Twelve of these go into every display case, 12,000 a year. Each gives a cover screw its thread and carries load between a removable cover and a fixed plate.

Take the screw's axis as datum. The case wall is flat and runs parallel to it, 8 mm away. The fixed plate is 47 mm from the inside face of the cover. The block is to be fixed to both wall and plate, without marking the outside of either; both are acrylic.

The screw is an M4 × 12 and passes through a 3 mm cover. Covers come off for service, so the thread must last.

At the bottom of the case, one block may take 40 N in compression from a foot. It stays indoors and dry, at no more than some 10 K over a room of 35 °C.

Cement marks neither wall nor plate, and it bonds acrylic best to acrylic, so the block is acrylic too: a 47 mm length of 12 × 15 mm bar. Sawing to length and working one end is all it needs, which suits 12,000 a year.

The bar's 15 mm side runs from the wall, 8 mm from the screw's axis, to 7 mm beyond it. The 12 mm face, 47 mm long, gives 564 mm² of cement on the wall, and the end gives another 180 mm² on the plate.

The hole is drilled 3.3 mm, 16 mm deep, and tapped M4 for 12 mm. The screw reaches 9 mm in, over two diameters, which a plastic thread needs if it is to be used again. At least 4 mm of acrylic stays round the thread.

The foot's 40 N presses the block against the plate, at about 0.2 MPa, so the cement isn't pulled.

The model, in FreeCAD:

```python
"""Screw block."""

import FreeCAD as App
import Part
from FreeCAD import Vector

T = 3                       # walls and covers
THICK = 6                   # the fixed plate at the bottom of the case
BAR_W, BAR_H = 15, 12       # section of the bar
M3 = 3
M4 = 4
TAP_DRILL = {M3: 2.5, M4: 3.3}
BAND_H = 70
FOOT_H = 10
LAP = 14                    # the plate's top lies so far below the upper edge of the wall
SILL_Z = FOOT_H + BAND_H
DECK_TOP = SILL_Z - LAP
DECK_Z = DECK_TOP - THICK
BLOCK_L = DECK_Z - FOOT_H - T       # from the fixed plate to the inside face of the cover
SCREW_IN = 8
BLOCK_THREAD, BLOCK_DRILL = 12, 16

block = Part.makeBox(BAR_H, BAR_W, BLOCK_L, Vector(-BAR_H / 2, -SCREW_IN, 0))
top = Vector(0, 0, BLOCK_L)
down = Vector(0, 0, -1)
drill = Part.makeCylinder(TAP_DRILL[M4] / 2, BLOCK_DRILL, top, down)
thread = Part.makeCylinder(M4 / 2, BLOCK_THREAD, top, down)

result = block.cut(drill.fuse(thread)).removeSplitter()
Part.show(result)
```
